- Carries a robot's forearm from its elbow drive and guides a telescoping slide.
- Datum: elbow axis and drive flange face; "out" is toward the drive, "down" along the arm.
- Flange: 10 mm pilot; two 4 mm dowels crosswise on a 20.5 mm circle; four M4 on 23 mm, 60° from them.
- The 66 mm drive lies outside. Inside, a foot leaves 19 mm radius free; its ends stop this part 12 mm either side of centre.
- Slide 32 × 6 mm, inner face 13 out. M5 clamp screws ±8 across, 100 down.
- Slide retainer: M3, ±19 across, 117 and 127 down.
- Cover screws: M3 from inside, ±19, 55 and 72 down.
- Arm cuff: M3, ±9 at 121 down, centre at 60.
- Below 50 down, the turning arm needs everything less than 5 mm out.
- 30 N m in the elbow's plane, 25 N m sideways.
- 100 a year.

The head must lie inside the drive and the slide 13 mm further out, so the link steps outward between 36 and 46 mm down, just past the drive's 33 mm radius. Bending sheet that sharply and keeping a true groove is hard. I mill it from S355 flat bar and nickel-plate it.

The head is a 17 mm radius disc, 6 mm thick. Its neck is 24 mm wide, as the stops demand: 30,000 / (6 × 24² / 6) = 52 MPa in the elbow's plane. Sideways the screw holes are weakest, 25,000 / (18.6 × 6² / 6) = 224 MPa, below the 345 of bar this thick.

Below the step the link widens to 44 mm. Its floor is 6 mm thick, enough thread for the M5 clamps, and starts 7 mm out, clear of the arm. The groove is 32.3 wide and 6.3 deep, so the slide has 0.3 mm of play each way. Walls 5.85 mm thick take the retainer's threads and the cover's screws. The part is symmetrical and fits either arm.

CAD program (CadQuery, mm):

```python
"""Forearm channel."""

import math
import cadquery as cq

CLEAR = {3: 3.4, 4: 4.5}
PITCH = {3: 0.5}
PIN_PLAY = 0.02
PILOT_D = 10
SMALL = dict(link_pcd=23, dowel=4, dowel_pcd=20.5, head=17)
LINK_T, LINK_W, SLIDE_T, SLIDE_W, SLIDE_PLAY = 6, 44, 6, 32, 0.3
WALL_TOP, WALL_Y = SLIDE_T + SLIDE_PLAY, 19
KEEPER_EDGE = 6
KEEPER_THREAD = 7
FORE_LINK = dict(drive=SMALL, floor=13, neck=12, flare=(-38, -48), end=-133, keeper=22, clamps=[(-8, -100), (8, -100)], cover=(-55, -72), cuff=[(9, -121), (-9, -121), (0, -60)])
JOGGLE = (-36, -46)  # here the forearm channel steps outward, clear of the turning arm


def polar(r, angle):
    return r * math.cos(math.radians(angle)), r * math.sin(math.radians(angle))


def link_spots(size):
    """Six screws, less those whose place a dowel takes."""
    return [polar(size["link_pcd"] / 2, angle) for angle in (-60, 60, 120, 240)]


def keeper_spots(link):
    middle = link["end"] + link["keeper"] / 2
    reach = link["keeper"] / 2 - KEEPER_EDGE
    return [(s * WALL_Y, middle + t * reach) for s in (-1, 1) for t in (-1, 1)]


def cover_spots(link):
    return [(s * WALL_Y, z) for s in (-1, 1) for z in link["cover"]]


def channel_blank(link, top):
    neck, (a, b), half, end = link["neck"], link["flare"], LINK_W / 2, link["end"]
    back = cq.Workplane("YZ", origin=(-LINK_T, 0, 0))
    head = back.circle(link["drive"]["head"]).extrude(top + LINK_T)
    return (
        back.polyline([(-neck, 0), (-neck, a), (-half, b), (-half, end), (half, end), (half, b), (neck, a), (neck, 0)])
        .close()
        .extrude(top + LINK_T)
        .edges("|X")
        .filter(lambda e: b - 1 < e.Center().z < a + 1)
        .fillet(8)
        .edges("|X")
        .filter(lambda e: e.Center().z < end + 1)
        .fillet(2)
        .union(head)
        .edges("|X")
        .filter(lambda e: abs(abs(e.Center().y) - neck) < 1e-3 and a + 5 < e.Center().z < -1)
        .fillet(6.5)
    )


def channel(link):
    size, floor, end, flare = link["drive"], link["floor"], link["end"], link["flare"][1]
    top = floor + WALL_TOP
    side = (
        cq.Workplane("XZ")
        .polyline([
            (-LINK_T, 30), (0, 30), (0, JOGGLE[0]), (floor, JOGGLE[0]), (floor, flare),
            (top, flare), (top, end), (floor - LINK_T, end), (floor - LINK_T, JOGGLE[1]), (-LINK_T, JOGGLE[1]),
        ])
        .close()
        .extrude(30, both=True)
    )
    groove = (
        cq.Workplane("XY")
        .box(WALL_TOP, SLIDE_W + SLIDE_PLAY, -end, centered=(False, True, False))
        .translate((floor, 0, end))
    )
    dowel_y = size["dowel_pcd"] / 2
    return (
        channel_blank(link, top)
        .intersect(side)
        .cut(groove)
        .copyWorkplane(cq.Workplane("YZ", origin=(top, 0, 0)))
        .pushPoints([(0, 0)]).hole(PILOT_D)
        .pushPoints(link_spots(size)).hole(CLEAR[4])
        .pushPoints([(-dowel_y, 0), (dowel_y, 0)]).hole(size["dowel"] + PIN_PLAY)
        .pushPoints(cover_spots(link)).hole(CLEAR[3])
        .pushPoints(link["cuff"]).hole(3)
        .pushPoints(link["clamps"]).hole(5)
        # Blind threads: the tap drill runs on for four pitches.
        .pushPoints(keeper_spots(link)).hole(3, KEEPER_THREAD)
        .pushPoints(keeper_spots(link)).hole(3 - PITCH[3], KEEPER_THREAD + 4 * PITCH[3])
    )


result = channel(FORE_LINK)
```
